- Keeps a torsion spring centred on a steel pivot pin in a bicycle's front derailleur.
- Pin: 3.97 mm across.
- Spring: bore 8.6 mm, closing to about 8.5 mm when fully wound; 13 mm outside.
- Datum: the face of the cage's rear ear. A link's eye begins 18.1 mm in front of it, and the spring's first coil 1.6 mm in front of it.
- The coil must not rub on the ear, and must stay free on the sleeve while it winds through 33°.
- The sleeve is slid into the spring from the rear before the pin goes in.
- Water, grit and oil; no maintenance.
- One for each of 30,000 derailleurs a year.

The spring's bore is more than twice the pin's diameter, so without a sleeve the coil would shift sideways by over 2 mm. Moulded acetal fills the space, runs on steel without grease and doesn't rust.

The outside is 8 mm. That leaves about 0.24 mm all round when the spring is fully wound, so the coil never grips it. The bore narrows to 4.2 mm, which clears the pin. Outside and bore taper by the same 0.16 mm on the radius, so the piece leaves its mould and the wall stays an even 1.7 mm.

A rim 10.5 mm across and 1.2 mm thick sits at the rear and keeps the first coil off the ear. The length of 17.6 mm leaves 0.5 mm in the space, so the sleeve can't be pinched between ear and link.

The model, in CadQuery:

```python
"""Spring sleeve."""

import cadquery as cq

SLEEVE_RIM_D, SLEEVE_RIM_T = 10.5, 1.2
SLEEVE_D, SLEEVE_BORE, SLEEVE_L, SLEEVE_TAPER = 8, 4.2, 17.6, 0.16  # the coil stays free of it when fully wound

# half section, x is the radius and y the height
sleeve = (
    cq.Workplane("XZ")
    .moveTo(SLEEVE_BORE / 2 + SLEEVE_TAPER, 0)
    .lineTo(SLEEVE_RIM_D / 2, 0)
    .lineTo(SLEEVE_RIM_D / 2, SLEEVE_RIM_T)
    .lineTo(SLEEVE_D / 2 - SLEEVE_TAPER * SLEEVE_RIM_T / SLEEVE_L, SLEEVE_RIM_T)
    .lineTo(SLEEVE_D / 2 - SLEEVE_TAPER, SLEEVE_L)
    .lineTo(SLEEVE_BORE / 2, SLEEVE_L)
    .close()
    .revolve(360, (0, 0, 0), (0, 1, 0))
)

result = sleeve
```
